Wet oxygen leaves a separator vessel and has to reach the condenser above it.

- Datum: the tube's seat in the elbow on top of the separator. The seat under the condenser is 133 mm to the right, 100 mm higher and 52 mm further forward.
- Both elbows are ferrule fittings for 10 mm tube and open to the rear. Their nuts end 12 mm beyond the seat.
- A vent valve and its fittings stand between the two and reach 61 mm behind the datum. From them a 10 mm tube runs on to the rear, 38 mm right of the datum and 55 mm above it, and turns down 98 mm behind it.
- Water must find no low point to collect in.
- 25 NL/min of warm, wet oxygen at 1 to 40 bar, at worst 50.
- The bending former for this size has a centre-line radius of 25 mm.
- Make 40 a year.

The space behind the vent valve decides the route. The cross run has its axis 68 mm behind the lower seat, so the tube fills 63 to 73 mm. That is just behind the vent fittings at 61 and 20 mm in front of the vent tube where it turns down. Where that tube runs rearward, this one passes about 11 mm below it.

The cross run climbs 100 mm in 133, or 37°, and both end legs are level. Nothing dips below the separator's elbow, so no water is trapped.

Both ends point to the rear, so the tube pulls straight out of both fittings. That takes 12 of the 20 mm in front of the vent tube.

It is 10 x 1 tube in 316L, CNC-bent, passivated and degreased, because oil can ignite in compressed oxygen. At 50 bar the hoop stress is 5 x 8 / 2 = 20 MPa. The 50 mm² bore passes 25 NL/min at 8 m/s at normal conditions.

The part in OpenSCAD (millimetres):

```openscad
// Oxygen riser tube.

$fn = 96;
eps = 0.01;

function polar(radius, angle) = [radius * cos(angle), radius * sin(angle), 0];

GAS = 10;  // tube diameter
TUBE_WALL = 1;
BEND_RADIUS = 25;
ELBOW_RISE = 20;
ELBOW_SEAT = 20;
PANEL_Y = 540;
STANDOFF = 110;
PLANT_Y = PANEL_Y + STANDOFF;
HEAD_T = 20;
PORT_RADIUS = 55;
PORT_ANGLE = 72;
SHELL_LENGTH = 620;

// middles of the vessels' bottom faces
OXYGEN_SEPARATOR = [880, PLANT_Y, 700];
OXYGEN_CONDENSER = [1030, PLANT_Y, 1500];

LEVEL = 790;  // y of the run between the bends

// where the tube ends in the elbows
a = OXYGEN_SEPARATOR + [0, 0, SHELL_LENGTH + 2 * HEAD_T]
    + polar(PORT_RADIUS, PORT_ANGLE) + [0, ELBOW_SEAT, ELBOW_RISE];
b = OXYGEN_CONDENSER + [0, ELBOW_SEAT, -ELBOW_RISE];

// the centre line is a flat U, tilted about y
shift = b - a;
reach = LEVEL - a[1];
span = norm([shift[0], shift[2]]);
tilt = atan2(shift[2], shift[0]);

module leg(x, y, r, over) {
    translate([x, y - over, 0])
        rotate([-90, 0, 0])
            cylinder(r = r, h = reach - BEND_RADIUS - y + over + eps);
}

module bend(x, angle, r) {
    translate([x, reach - BEND_RADIUS, 0])
        rotate([0, 0, angle])
            rotate_extrude(angle = 90)
                translate([BEND_RADIUS, 0])
                    circle(r);
}

module rod(r, over = 0) {
    leg(0, 0, r, over);
    bend(BEND_RADIUS, 90, r);
    translate([BEND_RADIUS - eps, reach, 0])
        rotate([0, 90, 0])
            cylinder(r = r, h = span - 2 * BEND_RADIUS + 2 * eps);
    bend(span - BEND_RADIUS, 0, r);
    leg(span, shift[1], r, over);
}

rotate([0, -tilt, 0])
    difference() {
        rod(GAS / 2);
        rod(GAS / 2 - TUBE_WALL, over = 1);
    }
```
